At the top of a small diffusion pump's jet, this piece turns rising oil vapour (about 240 C) down and outward as a ring-shaped jet. Its datum is the end face of the stem that it sits on: 17 mm across with six 6 mm ports centred 5 mm down, and 18 mm across from 9 down; an M3 rod on the axis holds the two together. The jet should meet the 50 mm barrel before the stem widens at 34 mm down, the throat must be narrower than the 170 mm2 of ports, and at least 11 cm2 must stay open between cap and barrel for gas. From above, a spring (6.2 mm inside, 11 mm long when fitted, 11 N) presses on it from a baffle 14.5 mm up, whose rivet head hangs down to 12.8 mm. No gas may be trapped in high vacuum. Yearly need: 1,000.

All its working faces are round about one axis, so it is turned in one piece from aluminium 6061-T6.

- **Nozzle:** a 21 mm bore round the 18 mm stem makes a 1.5 mm ring of 92 mm2, little more than half the port area. From there it flares at 35 degrees to a lip 15 mm below the datum. Along that line the vapour meets the barrel about 31 mm down, 3 mm above the stem's widening.
- **Outside:** 30 mm across leaves 12.6 cm2 for gas.
- **Stem fit:** a recess 17.1 mm wide and 2 deep centres the cap.
- **Spring seat:** the top face is 3.5 mm above the datum, which gives the spring its 11 mm. A 6 mm pin centres the coil and stops 2.75 mm short of the rivet.
- **Thread:** the M3 hole runs up into the pin, so the cap stays low. A 1 mm cross hole vents its blind end.

CAD program (build123d, mm):

```python
"""Jet cap, upright. Heights are from its lip; the brief's datum, the stem's end face, is at z = 15 (CAP_SEAT)."""

from math import radians, tan
from build123d import *

TAP_DEPTH, DRILL_DEPTH = 5.5, 6.5  # blind M3
TAP_DRILL = {3: 2.5, 4: 3.3}
SLIP = 0.05
TOP_THROAT = 1.5
SOCKET = 2
STEM_R = 9
STEM_NECK_R = 8.5
CAP_R, CAP_SEAT, CAP_H, CAP_PIN_R, CAP_PIN_H, CAP_TAP, CAP_DRILL, VENT_D = 15, 15, 18.5, 3, 6.5, 7, 8, 1
VENT_H = CAP_SEAT + CAP_DRILL - 0.2
CAP_OUTSIDE = [(CAP_PIN_R, CAP_H + CAP_PIN_H), (CAP_PIN_R, CAP_H), (STEM_R, CAP_H), (CAP_R, 10), (CAP_R, 0)]
CAP_INSIDE = [(CAP_R - 1, 0), (STEM_R + TOP_THROAT, 5), (STEM_R + TOP_THROAT, CAP_SEAT - SOCKET),  # aims at the wall above the stem's root
              (STEM_NECK_R + SLIP, CAP_SEAT - SOCKET), (STEM_NECK_R + SLIP, CAP_SEAT)]


def radial(angle, r, z):
    """The plane that faces outward at radius r, height z."""
    out = Vector(1, 0, 0).rotate(Axis.Z, angle)
    return Plane(out * r + Vector(0, 0, z), (0, 0, 1), out)


UP = (Align.CENTER, Align.CENTER, Align.MIN)


def turned(outline):
    with BuildPart() as part:
        with BuildSketch(Plane.XZ):
            Polygon(*outline, align=None)
        revolve(axis=Axis.Z)
    return part.part


def tapped(thread=TAP_DEPTH, depth=DRILL_DEPTH):
    """The room of a blind M3 hole, downward from z = 0."""
    core = TAP_DRILL[3] / 2
    return turned([(0, 0), (1.5, 0), (1.5, -thread), (core, -thread), (core, -depth), (0, -depth - core * tan(radians(20)))])


with BuildPart() as part:
    add(turned([(0, CAP_H + CAP_PIN_H), *CAP_OUTSIDE, *CAP_INSIDE, (0, CAP_SEAT)]))
    add(Pos(0, 0, CAP_SEAT) * Rot(180, 0, 0) * tapped(CAP_TAP, CAP_DRILL), mode=Mode.SUBTRACT)
    with Locations(radial(90, 0, VENT_H)):  # vents the blind thread
        Cylinder(VENT_D / 2, CAP_R, align=UP, mode=Mode.SUBTRACT)

result = part.part
```
